Two side panels form the frame of a small ROV, 338 mm apart over their outer faces. One design should serve both sides; ten a year.

Datum: middle of the panel's length, on the ground that it stands on, x to the right as seen from outside, z up.
- Top plate: on the upper edge at z 277, M5 at x ±70. The tether can pull 250 N on each panel.
- Inner panels: M5 at x ±80 and ±185, z 168; bottom panel at x ±120, z 20.
- Outside: guard, M5 at x 0 and ±188, z 214. Upright thrusters at x ±120, z 200, with four M3 on a 19 mm circle. Their 6 mm leads come through the panel from inside.
- Inside: level thrusters at x ±140, z 112, 59 mm from the panel, blowing outward and toward the middle at 45 degrees. Foam covers from x ±58 to ±215, z 174 to 266, 3 mm from the panel.
- One lamp outside, toward the bow: at x 190 on one side panel and -190 on the other, with screws at z 26 and 82. It reaches 224 from the middle and needs protection.
- Cable clips along the edges.

It is carried by hand, in salt water.

The panel is routed from 12 mm HDPE. It doesn't corrode, takes knocks, and at 0.95 g/cm³ it floats.

It is 457 mm long, so either end stands 4.5 mm beyond a lamp fitted there. All holes mirror about the middle, so the same panel fits port and starboard.

A window up to 361 mm wide and 110 high lets the level thrusters blow out. Above it a solid band carries the inner panels, the guard and the upright thrusters. The middle slot near the top is meant as the hand hold, but as drawn it isn't free: the upright thrusters' leads pass through it at x ±24. They leave 42 mm between them, room for two fingers, and a hand would drag on them. Each lead needs a 20 mm hole of its own, at x ±40, z 214, which also lets its penetrator's 16 mm hexagon through. The outer two slots can't serve: the foam covers stand 3 mm behind them and leave fingers no room. Inside corners have radii of 6 mm or more, which the router's cutter can follow.

The top plate's bolts enter the upper edge. HDPE threads would creep, so each bolt pulls on a steel cross dowel 22 mm down. With 125 N a bolt, the dowel bears on about 10 x 6 mm beside the bolt's hole: 2 MPa.

Lamps and clips take tapping screws in 3.3 mm holes.

CAD program (build123d, mm):

```python
"""Side panel, drawn flat: y is the brief's z, and z runs outward from the inner face.

Its two feet stand on y = 0, and the edge between them lies 10 higher.
"""

import functools
import math
from build123d import *

CLEAR = {2: 2.4, 2.2: 2.6, 2.5: 2.7, 2.9: 3.2, 3: 3.4, 3.5: 4, 4: 4.5, 4.2: 4.5, 5: 5.5, 6: 6.6}
PILOT = {2.2: 1.7, 2.9: 2.2, 3.5: 2.7, 4.2: 3.3}  # for tapping screws
DOWEL_D, DOWEL_PLAY, DOWEL_IN, DOWEL_PAST = 10, 0.2, 22, 10  # cross dowels: so far from the panel's edge, and the bolt's hole so far beyond
P_CLIP_HOLE = 10
PAD_X = 50
PAD_CIRCLE = 19
HANGER_T = 20
PANEL_T, ROV_W, ROV_H, ROV_L = 12, 338, 277, 457
CENTRE_Z = 162
CENTRE_SCREW_XS = (80, 185)
BOTTOM_Z = 14
BOTTOM_SCREW_X = 120
UPRIGHT_THRUSTER = (120, ROV_W / 2 + PAD_X, 200)
GUARD_Z = 208
GUARD_SCREW_XS = (-188, 0, 188)
PLATE_L = 165
PLATE_SCREW_XS = (-70, 70)
LAMP_X = 190
LAMP_Z = 54
LAMP_SCREW = 28
STERN_LEAD_Z = LAMP_Z + LAMP_SCREW - P_CLIP_HOLE  # the lamp leads' clips on the side panels: the lead's place, and the way to the screw
UPPER_CLIPS = ((-215, 240, -20), (-152, 269, -90), (-40, 274, -90), (40, 274, -90), (152, 269, -90), (215, 240, 200), (218, 180, 180), (172, 120, 127))
LOWER_CLIPS = ((LAMP_X, STERN_LEAD_Z, 90), (70, 19, 90), (-70, 19, 90), (-LAMP_X, STERN_LEAD_Z, 90))
BOTH = (1, -1)


def aim(at, z, x=None):
    """A place whose z axis points along z."""
    return Location(Plane(origin=at, z_dir=z, x_dir=x))


def polar(radius, angle):
    return radius * math.cos(math.radians(angle)), radius * math.sin(math.radians(angle))


def outline(*points, on=Plane.XY):
    """A polygon; a third number rounds that corner."""
    with BuildSketch(on) as shape:
        Polygon(*[p[:2] for p in points], align=None)
        for x, y, *radius in points:
            if radius:
                fillet(shape.vertices().sort_by_distance((x, y, 0))[0], radius[0])
    return shape.sketch


def symmetric(*half, on=Plane.XY):
    """The outline of which the right half is given."""
    return outline(*half, *[(-p[0], *p[1:]) for p in reversed(half)], on=on)


def profile(*points):
    """Half a section about z, as (radius, z)."""
    return outline(*points, on=Plane.XZ)


def dowel_seat(d):
    """A bolt's hole in a panel's edge, below z = 0, and the cross dowel's hole along x."""
    r, floor = (d + 1) / 2, -DOWEL_IN - DOWEL_PAST
    with BuildPart() as seat:
        revolve(profile((0, 0), (r, 0), (r, floor), (0, floor - 0.6 * r)), Axis.Z)
        with Locations(aim((0, 0, -DOWEL_IN), (1, 0, 0))):
            Cylinder((DOWEL_D + DOWEL_PLAY) / 2, 2 * HANGER_T)
    return seat.part


PAD_HOLES = [polar(PAD_CIRCLE / 2, a) for a in (0, 90, 180, 270)]
SIDE_SCREWS = [(s * x, CENTRE_Z + PANEL_T / 2) for s in BOTH for x in CENTRE_SCREW_XS] + [(s * BOTTOM_SCREW_X, BOTTOM_Z + PANEL_T / 2) for s in BOTH]
GUARD_SCREWS = [(x, GUARD_Z + PANEL_T / 2) for x in GUARD_SCREW_XS]
LAMP_SCREWS = [(sx * LAMP_X, LAMP_Z + s * LAMP_SCREW) for sx in BOTH for s in BOTH]
LEAD_CLIP_SCREWS = [(s * (x + dx), z + dz) for x, z, turn in UPPER_CLIPS + LOWER_CLIPS[1:3] if x > 0 for dx, dz in [polar(P_CLIP_HOLE, turn)] for s in BOTH]
SIDE_BOLTS = [((x, ROV_H, PANEL_T / 2), (0, 1, 0)) for x in PLATE_SCREW_XS]  # mouth, outward


@functools.cache
def make_side_panel():
    end = ROV_L / 2
    with BuildPart() as panel:
        with BuildSketch():
            add(symmetric((PLATE_L / 2 + 25, ROV_H, 300), (end - 10, ROV_H - 14, 34), (end, 170, 200), (end, 0, 10), (end - 58, 0, 8), (end - 72, 10, 12)))
            add(symmetric((140, 148, 14), (182, 84, 20), (170, 38, 14)), mode=Mode.SUBTRACT)  # the level thrusters blow through here
            add(symmetric((52, 256, 8), (44, 234, 8)), mode=Mode.SUBTRACT)  # the hand hold; the upright thrusters' leads pass here too
            for s in BOTH:
                add(outline((s * 140, 254, 8), (s * 196, 248, 8), (s * 196, 228, 8), (s * 148, 232, 8)), mode=Mode.SUBTRACT)
                add(outline((s * 168, 148, 7), (s * 210, 148, 8), (s * 210, 102, 6), (s * 196, 102, 6)), mode=Mode.SUBTRACT)
            with Locations(*SIDE_SCREWS, *GUARD_SCREWS):
                Circle(CLEAR[5] / 2, mode=Mode.SUBTRACT)
            with Locations(*[(s * UPRIGHT_THRUSTER[0], UPRIGHT_THRUSTER[2]) for s in BOTH]), Locations(*PAD_HOLES):
                Circle(CLEAR[3] / 2, mode=Mode.SUBTRACT)
            with Locations(*LAMP_SCREWS, *LEAD_CLIP_SCREWS):  # the clips at the stern take the lamps' spare holes
                Circle(PILOT[4.2] / 2, mode=Mode.SUBTRACT)
        extrude(amount=PANEL_T)
        with Locations(*[aim(at, way, (0, 0, 1)) for at, way in SIDE_BOLTS]):
            add(dowel_seat(5), mode=Mode.SUBTRACT)
    return panel.part


result = make_side_panel()
```
